A clear oval tube, 93.5 by 58.5 mm outside, displays a souvenir doll, and it needs a lid that slips over its top and lifts off by hand. The lid carries a twisted red cord, 3 mm thick, whose two ends pass through the top and are knotted underneath; the knots are 5.2 mm across. Buyers look through the lid, so it must be as clear as the tube. Inside, the doll ends 19 mm below the tube's rim. The moulding tool opens straight, and 50,000 lids are wanted each year.

Clear polystyrene moulds as bright as the tube and is cheap. The lid is a plain cap, 97 by 62 mm and 15 mm high, with a 1 mm wall.

The sides lean in by 2 degrees, so the lid leaves the tool easily and finds the tube easily. Inside it measures 95 by 60 mm at the mouth and about 94 by 59 mm near the top. That leaves 0.3 mm a side where the tube ends up: a close fit that still lifts off.

Two 3.6 mm holes, 47 mm apart on the long axis, let the cord through and stop its knots. The top edge is rounded to 1.6 mm outside and 0.6 mm inside, which keeps the wall even. The plastic enters at the middle of the top, where a pad 14 mm across makes the wall 0.3 mm thicker.

The part in CadQuery (millimetres):

```python
"""Lid."""

import math
import cadquery as cq

LID_A, LID_B, LID_HEIGHT, LID_WALL, LID_RING_R, CORD_HOLE_X = 48.5, 31, 15, 1, 7, 23.5
CORD_D = 3


def turned(profile):
    """Revolves the points (radius, z) about z."""
    return cq.Workplane("XZ").polyline(profile).close().revolve(360, (0, 0), (0, 1))


def lid_body(wall, low=0):
    """The lid's outside, or what lies a wall further in."""
    lean = math.tan(math.radians(2))
    high = LID_HEIGHT - wall
    return (
        cq.Workplane("XY", origin=(0, 0, low))
        .ellipse(LID_A - wall - lean * low, LID_B - wall - lean * low)
        .workplane(offset=high - low)
        .ellipse(LID_A - wall - lean * high, LID_B - wall - lean * high)
        .loft()
        .edges(">Z")
        .fillet(1.6 - wall)
    )


ring = turned([
    (0, LID_HEIGHT - LID_WALL - 0.3),
    (LID_RING_R - 0.5, LID_HEIGHT - LID_WALL - 0.3),
    (LID_RING_R, LID_HEIGHT - LID_WALL + 0.1),
    (0, LID_HEIGHT - LID_WALL + 0.1),
])

cord_holes = (
    cq.Workplane("XY", origin=(0, 0, LID_HEIGHT - 2))
    .pushPoints([(CORD_HOLE_X, 0), (-CORD_HOLE_X, 0)])
    .circle(CORD_D / 2 + 0.3)
    .extrude(4)
)

result = lid_body(0).cut(lid_body(LID_WALL, -1)).union(ring).cut(cord_holes)
```
